Two flippers of a pond figure share one motor. The motor rocks the left flipper, and this link makes the right one turn with it by the same angle.

- The flippers pivot on vertical axes 540 mm apart. Each has a lever eye 100 mm from its axis, and the levers stay parallel through 15° each way.
- Both ends of the link carry bought ball ends with female M10 right-hand threads, 20 mm deep. From ball centre to the end of the shank is 43 mm. A jam nut locks each one.
- The length must be adjustable at assembly.
- Worst load: a 150 N hand on the right flipper's tip, 710 mm from its axis, pushing or pulling.
- Spray and damp, no upkeep.
- One per figure; 24 figures a year.

The levers are parallel and equal, so the link must be as long as the axes are apart: 540 mm between ball centres.

At the end of the swing the lever's arm is 100 × cos 15° = 97 mm, and the hand gives 150 × 710 / 97 = 1,100 N. Pushing is the hard case. A Ø10 rod pinned over 540 mm buckles at π² × 193,000 × 491 / 540² = 3,200 N, nearly three times the load. Ø8 would buckle at 1,300 N, too close.

So it is plain Ø10 stainless rod, cut to 484 mm and threaded M10 at both ends. The rod's diameter is the thread's, so nothing has to be turned down. Each end enters its ball end by 15 of the 20 mm, one and a half diameters, and the remaining 5 mm allow adjustment. Both threads are right-hand, so the length is set by turning one ball end before the link is bolted on. Stainless keeps the threads free in the wet.

CAD program (build123d, mm):

```python
"""Front tie rod."""

import math
from collections import namedtuple
from build123d import *

def polar(r, degrees):
    return Vector(r * math.cos(math.radians(degrees)), r * math.sin(math.radians(degrees)))


JAW_AT = (190, -14)  # ahead of and below the nod axis
JAW_OPEN = 34
FRONT_AT = (95, 270)
REAR_AT = (1040, 180)
FRONT_SWING, REAR_SWING = -10, 6  # both flippers of a pair stand so far from the middle of their stroke
TAIL_X = 1270
Motor = namedtuple("Motor", "length width height end can can_length shaft out key screw along across")
NECK_MOTOR = Motor(105, 90, 70, 45, 68, 130, 18, 22, 6, 6, 80, 70)
LIMB_MOTOR = Motor(92, 76, 60, 38, 58, 110, 15, 22, 5, 6, 70, 56)
NOD_MOTOR = Motor(76, 56, 43, 24, 42, 66, 12, 17, 4, 5, 56, 40)
JAW_MOTOR = Motor(58, 40, 33, 18, 31.5, 52, 8, 15, 0, 4, 48, 30)  # a flat in place of a key
RodEnd = namedtuple("RodEnd", "d wide eye_wide eye ball reach thread shank flats hexagon spacer")
END_10 = RodEnd(10, 14, 10.5, 26, 19.05, 43, 20, 15, 17, 6.5, 6)
END_8 = RodEnd(8, 12, 9, 22, 15.88, 36, 16, 12.5, 14, 5, 2)
END_6 = RodEnd(6, 9, 6.75, 18, 12.7, 30, 12, 10, 11, 5, 3.5)
Drive = namedtuple("Drive", "motor end at can switch throw rod eye")
NECK_LEVER, FLIPPER_LEVER, TAIL_LEVER, NOD_LEVER, JAW_LEVER = polar(150, 52), 100, polar(60, 110), polar(50, 253), (60, 122)
DRIVES = {
    "neck": Drive(NECK_MOTOR, END_10, (300, 0), 0, 335, 51, 240.5, NECK_LEVER),
    "front": Drive(LIMB_MOTOR, END_10, (355, -105), 0, 16, 26, 269, Vector(FRONT_AT[0], -FRONT_AT[1]) + polar(FLIPPER_LEVER, 90 + FRONT_SWING)),
    "rear": Drive(LIMB_MOTOR, END_10, (755, -108), 180, 185, 26, 286, Vector(REAR_AT[0], -REAR_AT[1]) + polar(FLIPPER_LEVER, 90 + REAR_SWING)),
    "tail": Drive(LIMB_MOTOR, END_10, (785, 25), 180, 4, 20, 466.5, Vector(TAIL_X, 0) + TAIL_LEVER),
    "nod": Drive(NOD_MOTOR, END_8, (-150, 0), 0, 0, 13.2, 143.5, NOD_LEVER),
    "jaw": Drive(JAW_MOTOR, END_6, (54, 12), 0, 0, 16, 130, Vector(JAW_AT) + polar(JAW_LEVER[0], JAW_LEVER[1] - JAW_OPEN)),
}


def bar(d, length, wall=0, start=0, end=0):
    """Round bar or tube along z; start and end are mitres toward x."""
    with BuildPart() as part:
        with BuildSketch(Plane.XY.offset(-d)):
            Circle(d / 2)
            if wall:
                Circle(d / 2 - wall, mode=Mode.SUBTRACT)
        extrude(amount=length + 2 * d)
        split(bisect_by=Plane((0, 0, 0), z_dir=(-math.tan(math.radians(start)), 0, 1)))
        split(bisect_by=Plane((0, 0, length), z_dir=(math.tan(math.radians(end)), 0, -1)))
    return part.part


RODS = {f"{name.capitalize()} rod": (drive.end, drive.rod) for name, drive in DRIVES.items()}
RODS.update({"Front tie rod": (END_10, 2 * FRONT_AT[1]), "Rear tie rod": (END_10, 2 * REAR_AT[1])})


def rod_start(end):
    return end.reach - 1.5 * end.d


def link_rod(end, centres):
    return bar(end.d, centres - 2 * rod_start(end))


result = link_rod(*RODS['Front tie rod'])
```
